Lubricating oil reaches the swinging arm of a gear shaper's stroke drive by a hose, and goes on by a rigid pipe. This part joins the two on the arm's side.

- Hose: arrives from the front, parallel to the arm's side.
- Pipe: leaves straight up. Its axis crosses the hose's, 11 mm off the arm's side, and its fitting seats 18 mm above that crossing.
- Fittings: M10 x 1, with 8 mm of thread and a hexagon of 13 across flats. A spanner must turn them in place.
- Oil: ISO VG 68 at up to 20 bar.
- Room: the arm's side ends 20 mm below the crossing.
- The hose tugs lightly as the arm swings through 12.5 degrees.
- One per machine, 20 machines a year.

Two fittings at right angles need a small manifold that can be screwed to the arm. I mill it from C45 flat bar, 36 x 36 x 22 mm, and drill the oilways.

A 5 mm passage runs from front to rear at half the thickness, and a 4 mm hole meets it from the top. With the passage 11 mm off the arm, the corners of a 13 mm hexagon clear the arm by 3.5 mm. The passage is drilled right through, so its rear end has the same M10 x 1 port and takes a plug.

Pressure hardly matters: 2 N/mm² on a 10 mm port pushes with 157 N, and 6 mm of steel lies between port and face.

The top is taken by the pipe, so both M5 screws go below the passage. They sit 12 mm under it and 22 apart. The block ends 18 mm below the passage, within the 20 available.

The part in build123d (millimetres):

```python
"""Oil block, laid on its back: the arm's side is at Z = 0, under the crossing of the oilways.

X points to the front and Y up, so the pipe's port on top faces FAR.
"""

from build123d import *

OIL_BLOCK = (36, 36, 22)
PORT_D = 10
PORT_PITCH = 1
PORT_DEPTH = 8
CLEAR = {3: 3.4, 4: 4.5, 5: 5.5, 6: 6.6, 8: 9, 10: 11, 12: 13.5, 16: 17.5}
SINK = {3: 6, 4: 8, 5: 10, 6: 11, 8: 14, 10: 18, 12: 20}
CUT = Mode.SUBTRACT
ABOVE, BELOW = (Align.CENTER, Align.CENTER, Align.MIN), (Align.CENTER, Align.CENTER, Align.MAX)
NEAR = Rot(90, 0, 0)
FRONT, FAR, REAR = (Rot(0, 0, angle) * NEAR for angle in (90, 180, 270))


def about(middle, width):
    return middle - width / 2, middle + width / 2


def size(span):
    return abs(span[1] - span[0])


OIL_BLOCK_SCREWS = [Pos(a * 11, -12, OIL_BLOCK[2]) for a in (-1, 1)]


def ports(box, outlets):
    """An oil block's ports: its outlets, then its two ends."""
    length, width, height = box
    return [*(Pos(x, width / 2, height / 2) * FAR for x in outlets), Pos(-length / 2, 0, height / 2) * REAR,
            Pos(length / 2, 0, height / 2) * FRONT]


OIL_BLOCK_PORTS = ports(OIL_BLOCK, (0,))


def across(axis, span):
    """The sketch plane of a feature that runs along the axis over the span."""
    low, high = sorted(span)
    return {"x": Plane.YZ.offset(low), "y": Plane.XZ.offset(-high), "z": Plane.XY.offset(low)}[axis]


def prism(axis, span, points, radius=0, mode=Mode.ADD):
    plane = across(axis, span)
    with BuildSketch(plane) as outline:
        Polygon(*points, align=None)
        if radius:
            fillet(outline.vertices(), radius)
    extrude(outline.sketch, amount=size(span), dir=plane.z_dir, mode=mode)


def block(x, y, z, radius=0, axis="z", mode=Mode.ADD):
    """A box; its edges along the axis are rounded."""
    span, (a0, a1), (b0, b1) = {"x": (x, y, z), "y": (y, x, z), "z": (z, x, y)}[axis]
    prism(axis, span, [(a0, b0), (a1, b0), (a1, b1), (a0, b1)], radius, mode)


def barrel(axis, span, diameter, centre=(0, 0), mode=Mode.ADD):
    with BuildSketch(across(axis, span)) as outline:
        with Locations(centre):
            Circle(diameter / 2)
    extrude(outline.sketch, amount=size(span), mode=mode)


def drill(places, diameter, depth, align=BELOW):
    with Locations(*places):
        Cylinder(diameter / 2, depth, align=align, mode=CUT)


def clear(places, thread, depth, sink=0):
    """Clearance holes under the heads, and counterbores over them."""
    drill(places, CLEAR[thread], depth)
    if sink:
        drill(places, SINK[thread], sink, ABOVE)


def oil_port(places, depth, spot=0, bore=4):
    drill(places, PORT_D, PORT_DEPTH + 2)
    drill(places, PORT_D - PORT_PITCH, PORT_DEPTH + 4)
    drill(places, bore, depth)
    if spot:
        drill(places, 18, spot, ABOVE)


box = OIL_BLOCK
openings = OIL_BLOCK_PORTS
screws = OIL_BLOCK_SCREWS

length, width, height = box
with BuildPart() as body:
    block(about(0, length), about(0, width), (0, height))
    barrel("x", about(0, length), 5, (0, height / 2), CUT)
    oil_port(openings, width / 2)
    clear(screws, 5, height)

result = body.part
```
